In the compression rows of a turbomolecular pump, fixed vanes stand between spinning blades; this is half of one such ring, and four rings in each of 400 pumps make 3,200 halves a year. It slides in sideways over a drum of 76 mm radius, into a slot 7 mm high, and must stay 1 mm clear of the rotor on all sides. Measured from the slot's floor, a fixed ring supports it at 1 mm, from radius 109 mm outward, and a spacer, made to suit its thickness, clamps it from above inside a radius of 111.4 mm. The rotor blades reach from radius 80 to 108 mm, turn clockwise seen from the inlet with their upper edges leading, and lean 23° to 18° from the horizontal; the vanes lean the opposite way and should let few molecules back up.

At 3,200 a year a press tool pays, and in these rows holding molecules back counts for more than open area. So the vanes are lanced and bent up from 0.5 mm sheet instead of being milled. The sheet is 5052-H32, a forming grade that takes the sharp bend at each vane's foot; 6061-T6 tends to crack there.

Each half has 16 vanes, 25 mm long and 13 mm wide, raised by 20° against the rotor's lean. Their upper edges come to 0.25 + 13 × sin 20° + 0.23 = 4.9 mm, which leaves just over 1 mm to the blades above. Seen from above, a vane still covers nearly all of its 13 mm window.

The flat web between windows is 2.9 mm wide at its narrowest and ties the vanes together. The sheet runs from radius 77 mm, 1 mm off the drum, to 111.3 mm, and its plain rim is the part that is clamped. The ends stand back 0.15 mm so that two halves don't collide.

The model, in FreeCAD:

```python
"""Lower stator, one half. z = 0 is the sheet's underside, 1 mm above the slot's floor."""

from math import cos, radians, sin, tan

import FreeCAD as App
import Part
from FreeCAD import Vector

lower_vanes, vane_t, vane_span, vane_chord = (5, 80, 32, 20), 0.5, 25, 13  # lanced from sheet
inner_rim = 3
stator_r = 111.3
split_gap = 0.3
vane_r = lower_vanes[1] + 1 + vane_span / 2


def polar(r, angle, z=0):
    return Vector(r * cos(radians(angle)), r * sin(radians(angle)), z)


def ring(inner, outer, height, z=0):
    base = Vector(0, 0, z)
    return Part.makeCylinder(outer, height, base).cut(Part.makeCylinder(inner, height, base))


_, root, count, rise = lower_vanes
mitre = vane_t / 2 * tan(radians(rise / 2))
along, across = polar(vane_chord, rise), polar(vane_t / 2, rise + 90)
tip = Vector(-vane_chord / 2, vane_t / 2, 0) + along
section = [
    Vector(-vane_chord / 2 - 1, 0, 0),
    Vector(-vane_chord / 2 + mitre, 0, 0),
    tip - across,
    tip + across,
    Vector(-vane_chord / 2 - mitre, vane_t, 0),
    Vector(-vane_chord / 2 - 1, vane_t, 0),
]
points = [Vector(-vane_span / 2, p.x, p.y) for p in section]
vane = Part.Face(Part.makePolygon(points + points[:1])).extrude(Vector(vane_span, 0, 0))
window = Part.makeBox(vane_span, vane_chord, 4 * vane_t,
                      Vector(-vane_span / 2, -vane_chord / 2, -2 * vane_t))

half = ring(root - inner_rim, stator_r, vane_t).common(
    Part.makeBox(2 * stator_r + 2, stator_r + 1, vane_t, Vector(-stator_r - 1, split_gap / 2, 0)))
windows, vanes = [], []
for i in range(count // 2):
    angle = (i + 0.5) * 360 / count
    place = App.Placement(polar(vane_r, angle), App.Rotation(Vector(0, 0, 1), angle)).toMatrix()
    windows.append(window.transformed(place))
    vanes.append(vane.transformed(place))
half = half.cut(windows).multiFuse(vanes).removeSplitter()

result = half
Part.show(result)
```
